Four a year close the top of a rover's battery hull and carry its electronics box. Datum: midway between the wheel pivots, X forward, Y left, in mm.

- Hull top: X −510 to 145, Y ±435, its long edges rounded by 9. M8 threads: X −390, −190, −45, Y ±395. M6: X −488, 123, Y ±90, ±270.
- Mast feet stand on the hull at X −510 to −420, |Y| 370 to 420; strut lugs at X 35 to 115, |Y| 380 to 435.
- Box, 15 kg, with 3 g shocks: M6 screws from above at X −225, −5, Y ±275. Its M6 nuts hang below at X −205, −15, Y ±235.
- Cable sockets pass at X −205, Y 0, and X 0, Y ±395. Their hexagon flanges are 30 across flats, 34.6 across corners.
- Hand access: 140 × 220 round X −385. Its lid's M5 screws lie 80 and 120 out, at corners and mid-sides.

Everything here happens in one plane, so the deck is a flat 3 mm sheet of 5052, laser cut in one go, with its outline and hatch opening then broken on a router for the hands that reach in.

It stops at Y ±426, where the hull's edges begin to round. Notches at least 5 mm clear of mast feet and lugs let those bolt straight to the hull, so mast loads bypass the sheet.

Nobody can hold a nut under a closed deck. Holes of 8.7 and 6.4 mm therefore take pressed-in M6 and M5 nuts for the box and the hatch lid. A 3 g shock on the box puts only 0.11 kN on each of its four screws.

Openings of 38 mm clear the corners of the sockets' flanges by 1.7 mm, and 20 mm holes clear the box's hanging nuts so that it sits flat. The hatch opening has 10 mm corner radii.

The model, in CadQuery:

```python
"""Deck. The lid of the monocoque, notched round the mast's feet and the struts' lugs."""

import cadquery as cq

STERN = -510
BAY_WALL = 145
BEAM_OUT = 435
BEAM_W = 80
SKIN = 4
SKIN_R = 5
BEAM_IN = BEAM_OUT - BEAM_W
BEAM_MID = BEAM_OUT - BEAM_W / 2
DECK_X = (-390, -190, -45)
DECK_T = 3
LIP_AT, LIP_Y = 22, (-270, -90, 90, 270)  # belly plate and deck are screwed to both bulkheads
LIP_SCREWS = [(x, y) for x in (STERN + LIP_AT, BAY_WALL - LIP_AT) for y in LIP_Y]
HATCH_X, HATCH, HATCH_LAP = -385, (140, 220), 20  # over the main fuse, behind the box
HATCH_SCREWS = [(x * (HATCH[0] + HATCH_LAP) / 2, y * (HATCH[1] + HATCH_LAP) / 2) for x in (-1, 0, 1) for y in (-1, 0, 1) if x or y]
HYBRID_ROOM = 38
BOX_X = -115
BOX_SCREWS = [(x, y) for x in (-110, 110) for y in (-275, 275)]
MOUNTS = [(x, y) for x in (-90, 100) for y in (-235, 235)]
DUCT_AT = (-90, 0)
FOOT_L = 90
STRUT_FOOT = (75, 565)
LUG_L = 80
CLEAR = {3: 3.4, 4: 4.5, 5: 5.5, 6: 6.6, 8: 9, 10: 11, 12: 12.5, 16: 16.5}
CLINCH_HOLE = {5: 6.4, 6: 8.7}


def in_box(spots):
    return [(BOX_X + x, y) for x, y in spots]


edge, notch, aft, fore = BEAM_OUT - SKIN - SKIN_R, BEAM_IN + 10, STERN + FOOT_L + 5, STRUT_FOOT[0] - LUG_L / 2 - 5

plate = (
    cq.Workplane("XY")
    .moveTo((STERN + BAY_WALL) / 2, 0)
    .rect(BAY_WALL - STERN, 2 * notch)
    .extrude(DECK_T)
    .moveTo((aft + fore) / 2, 0)
    .rect(fore - aft, 2 * edge)
    .extrude(DECK_T)
    .edges("|Z")
    .edges("not(<X or >X or <Y or >Y)")
    .fillet(3)
    .edges("|Z")
    .edges("<X or >X or <Y or >Y")
    .fillet(4)
)

hatch = (
    cq.Workplane("XY")
    .moveTo(HATCH_X, 0)
    .rect(*HATCH)
    .extrude(DECK_T)
    .edges("|Z")
    .fillet(10)
)

result = (
    plate.faces(">Z")
    .workplane(origin=(0, 0, DECK_T))
    .pushPoints([(x, y) for x in DECK_X for y in (-BEAM_MID, BEAM_MID)])
    .hole(CLEAR[8])
    .pushPoints(LIP_SCREWS)
    .hole(CLEAR[6])
    .pushPoints(in_box(BOX_SCREWS))
    .hole(CLINCH_HOLE[6])
    .pushPoints(in_box(MOUNTS))
    .hole(20)  # room for the mounts' nuts
    .pushPoints(in_box([DUCT_AT]) + [(0, -BEAM_MID), (0, BEAM_MID)])
    .hole(HYBRID_ROOM)
    .cut(hatch)
    .pushPoints([(HATCH_X + x, y) for x, y in HATCH_SCREWS])
    .hole(CLINCH_HOLE[5])
)
```
